This cap closes the lower end of an air cylinder and cushions its piston. Datum: the barrel's seat and axis, with up into the barrel.
- Barrel: 50.8 mm bore, 56 mm outside, sealed by a 47 × 2 mm O-ring.
- The piston's 28 mm pad stops 6 mm above the seat. Its 19 mm cushion sleeve then reaches 9 mm below the seat, through a 19 × 27 × 3.8 mm lip ring.
- Four 7.94 mm bolts pass through on a 46.8 mm square, heads below.
- 3/8 NPT air on all four sides. Beside the front port, two 10-32 holes lie diagonally, 33 mm apart across and 14 mm along.
- 1/8 NPT gauge tappings at right and back.
- At left, a cushion needle: 19 mm long, 7.9 mm sealed head, 1/4-28 thread, cone for a 3 mm seat, kept in by a 10.05 × 3 mm pressed ring.
- 6 bar; 3,000 a year.

Four flat port faces on a constant section suit an extrusion, and 3,000 slices a year pay for its die. 6061-T6 extrudes and taps well. Each slice is sawn, then turned, drilled and tapped.

The cap is 23.5 mm thick with the ports at mid-height, which leaves about 3 mm of metal above and below each 3/8 NPT thread. A 22 mm cavity, 19 mm deep, takes the sleeve and the full width of the 11 mm port passage.

The front face stands 37.5 mm from the axis, the back only 30 mm. At 30 mm the two 10-32 holes would run alongside the bolt holes with 0.2 mm of wall.

A 50.7 mm spigot, 6 mm high, centres the barrel, carries the O-ring and stops the piston. Trapped air reaches the needle through a 2.5 mm hole 16 mm from the axis, just outside the piston's pad, so it is never covered.

The model, in CadQuery:

```python
"""Rear cap."""

from math import radians, tan
import cadquery as cq

NEEDLE_D = 6.35
NEEDLE_DRILL = 5.5
MOUNT_D = 4.83
MOUNT_DRILL = 4.1
PORT_D = 16.4
PORT_DRILL = 14.68
TAPPING_D = 9.8
TAPPING_DRILL = 8.7
DRILL_POINT = 140
EDGE = 0.3  # broken edges and the mouths of holes
LEAD = 0.5  # lead-in of seats and spigots
BORE = 50.8
TIE = 23.4  # half the NFPA 1.84 inch tie-bolt square
TIE_HOLE = 8.5
CAP_HALF, CAP_FRONT, CAP_BACK = 31.75, 37.5, 30
CAP_CORNER, CAP_CORNER_R, CAP_STEP = 6, 8, 0.6  # the rounded corners lie a little under the flats
REAR_T = 23.5
SPIGOT_D, SPIGOT_H = BORE - 0.1, 6
RING_GROOVE_W = 2.7
RING_GROOVE_DEPTH = 1.6
SPIGOT_RING_Z = 2.75
CAVITY_D, CAVITY_DEPTH = 22, 19
CUSHION_GROOVE_D, CUSHION_GROOVE_W, CUSHION_GROOVE_Z = 27, 4, 2.5
PORT_Z = -11.75  # all side holes, from the barrel's seat
PORT_THREAD, PORT_DEPTH, PORT_PASSAGE = 12.5, 16, 11  # a short-projection taper tap cuts to gauge at that depth
MOUNT_X, MOUNT_Z = 16.5, 7
MOUNT_THREAD, MOUNT_DEPTH = 7.5, 9.5
PLUG_OFFSET, NEEDLE_OFFSET = 4.5, -11
PLUG_DEPTH, PLUG_PASSAGE = 15, 8
TAPPING_THREAD, TAPPING_DEPTH, TAPPING_PASSAGE = 9, 11.5, 3
RETAINER_SEAT = 10
RETAINER_L = 3
NEEDLE_BORE, NEEDLE_BORE_DEPTH, NEEDLE_THREAD, NEEDLE_DEPTH = 8, 11, 18.5, 21.5
SEAT_D, SEAT_DEPTH, BLEED_D, BLEED_AT = 3, 27, 2.5, 19.8
TIE_HOLES = [(x, y) for x in (-TIE, TIE) for y in (-TIE, TIE)]


def turned(*points):
    """A section of (radius, z) points, revolved about z."""
    return cq.Workplane("XZ").polyline(points).close().revolve(360, (0, 0, 0), (0, 1, 0))


def drilled(d, depth, mouth=0, flat=False):
    """A hole down from z = 0, with a chamfered mouth and the drill's point or a flat floor."""
    r = d / 2
    top = [(r + mouth, 0), (r, -mouth)] if mouth else [(r, 0)]
    point = 0 if flat else r / tan(radians(DRILL_POINT / 2))
    return turned((0, 0), *top, (r, -depth), (0, -depth - point))


def groove(d0, d1, z, width):
    """A ring groove between two diameters, centred on z."""
    a, b = z - width / 2, z + width / 2
    return turned((d0 / 2, a), (d1 / 2, a), (d1 / 2, b), (d0 / 2, b))


def cut_holes(body, face, points, *holes):
    """Cut the holes, one after another, at each of the points on a face."""
    for hole in holes:
        tool = hole.val()
        body = (
            body.copyWorkplane(cq.Workplane(face))
            .pushPoints(points)
            .cutEach(lambda loc: tool.moved(loc), True)
        )
    return body


def cap_outline():
    """The extruded section; it stands out further on the side of the working port."""
    c, x, step = CAP_CORNER, CAP_HALF, CAP_STEP
    return (
        cq.Workplane("XY")
        .moveTo(0, -CAP_FRONT)
        .lineTo(x - c, -CAP_FRONT)
        .lineTo(x - c, step - CAP_FRONT)
        .radiusArc((x - step, c - CAP_FRONT), -CAP_CORNER_R)
        .lineTo(x, c - CAP_FRONT)
        .lineTo(x, CAP_BACK - c)
        .lineTo(x - step, CAP_BACK - c)
        .radiusArc((x - c, CAP_BACK - step), -CAP_CORNER_R)
        .lineTo(x - c, CAP_BACK)
        .lineTo(0, CAP_BACK)
        .mirrorY()
    )


PORT_FACE = cq.Plane((0, -CAP_FRONT, PORT_Z), xDir=(1, 0, 0), normal=(0, -1, 0))
MOUNT_HOLES = [(-MOUNT_X, MOUNT_Z), (MOUNT_X, -MOUNT_Z)]


def spare_faces(hand):
    """The three faces with a spare port, each with its x toward that port; the first has the needle, the others a gauge tapping."""
    return [cq.Plane((-hand * CAP_HALF, 0, PORT_Z), xDir=(0, 1, 0), normal=(-hand, 0, 0)),
            cq.Plane((hand * CAP_HALF, 0, PORT_Z), xDir=(0, 1, 0), normal=(hand, 0, 0)),
            cq.Plane((0, CAP_BACK, PORT_Z), xDir=(hand, 0, 0), normal=(0, 1, 0))]


def bleed_hole(hand):
    return hand * (BLEED_AT - CAP_HALF), NEEDLE_OFFSET


def passage_depth(face):
    """From a face to well inside the cavity."""
    return cq.Vector(face.origin.x, face.origin.y, 0).Length - CAVITY_D / 4


thickness = REAR_T
hand = 1

seat = cq.Plane.named("XY")
spigot_end = cq.Plane.named("XY", (0, 0, SPIGOT_H))

part = cap_outline().extrude(-thickness)
# spigot with its O-ring groove
spigot = cq.Workplane("XY").circle(SPIGOT_D / 2).extrude(SPIGOT_H).faces(">Z").edges().chamfer(LEAD)
part = part.union(spigot)
part = part.cut(groove(BORE - 2 * RING_GROOVE_DEPTH, BORE, SPIGOT_RING_Z, RING_GROOVE_W))
# cavity for the cushion sleeve and its ring
part = cut_holes(part, spigot_end, [(0, 0)], drilled(CAVITY_D, SPIGOT_H + CAVITY_DEPTH, LEAD, flat=True))
part = part.cut(groove(0, CUSHION_GROOVE_D, CUSHION_GROOVE_Z, CUSHION_GROOVE_W))
part = cut_holes(part, seat, TIE_HOLES, drilled(TIE_HOLE, thickness, EDGE))
# working port, 3/8 NPT, between two holes for a bolt-on block
part = cut_holes(
    part, PORT_FACE, [(0, 0)],
    drilled(PORT_D, PORT_THREAD, LEAD, flat=True),
    drilled(PORT_DRILL, PORT_DEPTH),
    drilled(PORT_PASSAGE, passage_depth(PORT_FACE)),
)
part = cut_holes(
    part, PORT_FACE, MOUNT_HOLES,
    drilled(MOUNT_D, MOUNT_THREAD, EDGE, flat=True),
    drilled(MOUNT_DRILL, MOUNT_DEPTH),
)
# spare ports, 3/8 NPT
needle_face, *other_faces = spare_faces(hand)
for face in (needle_face, *other_faces):
    part = cut_holes(
        part, face, [(PLUG_OFFSET, 0)],
        drilled(PORT_D, PORT_THREAD, LEAD, flat=True),
        drilled(PORT_DRILL, PLUG_DEPTH),
        drilled(PLUG_PASSAGE, passage_depth(face)),
    )
# gauge tappings, 1/8 NPT, which open into port passages at the cavity's edge
for face in other_faces:
    part = cut_holes(
        part, face, [(NEEDLE_OFFSET, 0)],
        drilled(TAPPING_D, TAPPING_THREAD, EDGE, flat=True),
        drilled(TAPPING_DRILL, TAPPING_DEPTH),
        drilled(TAPPING_PASSAGE, SEAT_DEPTH),
    )
# the one needle's seat, which trapped air reaches through the spigot
part = cut_holes(
    part, needle_face, [(NEEDLE_OFFSET, 0)],
    drilled(RETAINER_SEAT, RETAINER_L, EDGE, flat=True),
    drilled(NEEDLE_BORE, NEEDLE_BORE_DEPTH - RETAINER_L, LEAD, flat=True).translate((0, 0, -RETAINER_L)),
    drilled(NEEDLE_D, NEEDLE_THREAD, flat=True),
    drilled(NEEDLE_DRILL, NEEDLE_DEPTH),
    drilled(SEAT_D, SEAT_DEPTH),
)
part = cut_holes(part, spigot_end, [bleed_hole(hand)], drilled(BLEED_D, SPIGOT_H - PORT_Z))

result = part
```
